In a motorised changeover switch this part takes the motor's drive to the main shaft and carries the crank pin for one contact slider. Millimetres from the shaft axis, heights from the shaft's shoulder:

- Shaft: 9.95, flats 7.95 apart, facing the pinion at mid-travel. A sleeve bears at height 6.35.
- Travel: 60° each way, at a quarter of the pinion's speed.
- Pinion: 18 teeth, module 1, 20° pressure angle, 45 away, teeth from -0.5 to 6.5.
- A fixed wall stands 22.8 from the axis, opposite the pinion.
- Crank pin: hardened, 6 diameter, 26 out, 30° anticlockwise of the mid-line seen from the sleeve side. It drives a slider at heights -6 to -1.
- Loads: 2.4 N m at the pinion. By hand the gears run free, but with a welded contact 18 N m can pass from shaft to pin.
- 1,500 a year, for 2,000 changes each.

A quarter of the pinion's speed means 72 teeth, and 36 + 9 mm of pitch radius gives the 45 mm centres. A full wheel would reach 37 mm and hit the wall at 22.8 mm, so I keep only a 135° sector with 27 teeth. That is 7.5° more than the travel at each end, so the pinion always has a neighbouring tooth. At full turn the last tooth clears the wall by 1.3 mm.

The motor puts 4 x 2.4 / 0.036 = 267 N on the teeth. That bends one to about 267 / (6.35 x 0.43) = 98 MPa, which C45 carries untreated. The blank is laser cut from 6.35 mm plate, the shaft hole broached and the teeth hobbed, 0.1 mm thin for backlash. The crank pin is pressed into a 5.97 mm hole.

The weak point is the shaft hole. With a welded contact, 18 N m loads the edges of its flats to 18,000 / (2/3 x 3² x 6.35) = 470 MPa. C45 may yield there, so this must be tested.

The part in CadQuery (millimetres):

```python
"""Gear sector."""

from math import acos, cos, degrees, radians, sin, tan
import cadquery as cq

HEAVY = 6.35
THROW, CRANK, PIN_D, PRESS_FIT = 60, 26, 6, 0.03
SHAFT_D = 10
SHAFT_FLATS = 8
SECTOR_TEETH = 72
BACKLASH = 0.1


def polar(r, angle):
    return r * cos(radians(angle)), r * sin(radians(angle))


def double_d(height, d=SHAFT_D, flats=SHAFT_FLATS):
    flat_sides = cq.Workplane("XY").rect(flats, d).extrude(height)
    return cq.Workplane("XY").circle(d / 2).extrude(height).intersect(flat_sides)


def gear(teeth):
    """Involute teeth of module 1 and 20 degrees, one on +x."""
    pitch = teeth / 2
    base, root, tip = pitch * cos(radians(20)), pitch - 1.25, pitch + 1

    def roll(r):
        return tan(acos(base / r)) - acos(base / r)

    def half(r):
        return 90 / teeth + degrees(roll(pitch) - roll(r) - BACKLASH / teeth)

    wheel = cq.Workplane("XY").moveTo(*polar(root, -half(root)))
    for i in range(teeth):
        a = i * 360 / teeth
        wheel = (
            wheel
            .threePointArc(polar(pitch, a - half(pitch)), polar(tip, a - half(tip)))
            .threePointArc(polar(tip, a), polar(tip, a + half(tip)))
            .threePointArc(polar(pitch, a + half(pitch)), polar(root, a + half(root)))
            .threePointArc(
                polar(root, a + 180 / teeth),
                polar(root, a + 360 / teeth - half(root)),
            )
        )
    return wheel.close()


wedge = (
    cq.Workplane("XY")
    .polyline([(0, 0), polar(60, -THROW - 7.5), (60, 0), polar(60, THROW + 7.5)])
    .close()
    .extrude(HEAVY)
)
hub = cq.Workplane("XY").circle(12).extrude(HEAVY)

sector = (
    gear(SECTOR_TEETH)
    .extrude(HEAVY)
    .intersect(wedge)
    .union(hub)
    .cut(double_d(HEAVY))
)

pin_hole = (
    cq.Workplane("XY")
    .pushPoints([polar(CRANK, THROW / 2)])
    .circle((PIN_D - PRESS_FIT) / 2)
    .extrude(HEAVY)
)

result = sector.cut(pin_hole)
```
